Design the blade for those propellers of a 200 g toy quadcopter that turn anticlockwise, seen from above. Two blades make a propeller.

Datum: the blade's pivot at the face it turns on; x outward, z up. The rotor's axis is at x = -5.2. The pivot is a screw shoulder 2.4 mm across. Its head, 3.6 mm across and 1.2 mm high, starts at z = 4.25 and should end up sunk in the blade. The other blade's pivot is 10.4 mm away, with a 2 mm shaft between them. A like propeller turns 152 mm away at the same height.

A propeller lifts 0.5 N at 6,400 rpm and about twice that at full throttle. At 10,000 rpm each blade pulls on its pivot with about 24 N. It will hit branches and fingers and should survive. Four per drone, 400,000 a year.

A blade that strikes things should bend and not splinter, so I mould it in plain nylon.

It reaches 60.3 mm from the pivot, for a propeller 131 mm across, and stays 21 mm clear of its neighbour. The blade leads towards +y. Pitch falls from 27° near the eye to 11° at the tip, because the tip moves faster. It is widest 20 mm out, about 16 mm.

Thickness falls from 2.2 mm at the root to 0.7 mm at the tip, which keeps the outer part light and so limits the pull. The edges are 0.7 mm, as thin as the melt fills reliably.

The eye is 6.2 mm across and 5.5 mm high, with a 2.54 mm hole. A counterbore 1.5 mm deep takes the screw's head and leaves 4 mm under it, so the blade has 0.25 mm of end play and swings freely. The head ends at z = 4.25 + 1.2 = 5.45, so it lies 0.05 mm below the eye's top while the blade rests on its face, and 0.3 mm below when lift raises the blade. With a counterbore only as deep as the head, and the eye 5.2 mm high, it would stand 0.25 mm proud at rest. The pull loads the eye with 24/14.6 = 1.6 MPa.

The model, in CadQuery:

```python
"""Blade anticlockwise."""

import math
import cadquery as cq

PROP_R = 65.5
PIVOT_R = 5.2
EYE_D = 6.2
EYE_H = 5.5
PIVOT_D = 2.4
PIVOT_HEAD = (3.6, 1.2)
HEAD_SINK = 0.3  # the counterbore is this much deeper than the head: 0.25 of end play, and 0.05
BLADE_ROWS = [(2, 1.9, -1.9, 20, 2.2), (6, 4, -4, 27, 1.7), (12, 6.3, -6.6, 26, 1.2), (20, 7, -8.2, 21, 1.0), (30, 6.3, -8.4, 17, 0.9),
              (42, 4.8, -7.4, 14, 0.8), (52, 3.2, -5.8, 12, 0.75), (57.5, 2, -4.2, 11, 0.75), (PROP_R - PIVOT_R, 0.4, -2.2, 11, 0.7)]  # x, leading y, trailing y, pitch, thickness
BLADE_EDGE, BLADE_CAMBER, BLADE_Z = 0.7, 0.04, 2.8  # edges as thin as the melt fills


def tan(degrees):
    return math.tan(math.radians(degrees))


def blade_line(row, side):
    """Leading edge, crown and trailing edge of a section's upper (1) or lower (-1) face, or of its camber line (0)."""
    x, lead, trail, pitch, thick = row
    middle = (lead + trail) / 2
    return [(y, BLADE_Z + y * tan(pitch) + lift) for y, lift in
            ((lead, side * BLADE_EDGE / 2), (middle, BLADE_CAMBER * (lead - trail) + side * thick / 2), (trail, side * BLADE_EDGE / 2))]


sections = []
for row in BLADE_ROWS:
    upper, lower = blade_line(row, 1), blade_line(row, -1)[::-1]
    sections.append(
        cq.Workplane("YZ", origin=(row[0], 0, 0))
        .moveTo(*upper[0])
        .spline(upper[1:], includeCurrent=True)
        .lineTo(*lower[0])
        .spline(lower[1:], includeCurrent=True)
        .close()
        .val()
    )
blade = cq.Workplane(obj=cq.Solid.makeLoft(sections))

eye = (
    cq.Workplane("XZ")
    .polyline([(0, 0), (EYE_D / 2 - 0.1, 0), (EYE_D / 2, BLADE_Z), (EYE_D / 2 - 0.08, EYE_H - 0.3), (EYE_D / 2 - 0.4, EYE_H), (0, EYE_H)])
    .close()
    .revolve(360, (0, 0, 0), (0, 1, 0))
)

result = (
    blade.union(eye)
    .copyWorkplane(cq.Workplane("XY", origin=(0, 0, EYE_H)))
    .pushPoints([(0, 0)])
    .cboreHole(PIVOT_D + 0.14, PIVOT_HEAD[0] + 0.3, PIVOT_HEAD[1] + HEAD_SINK)
)
```
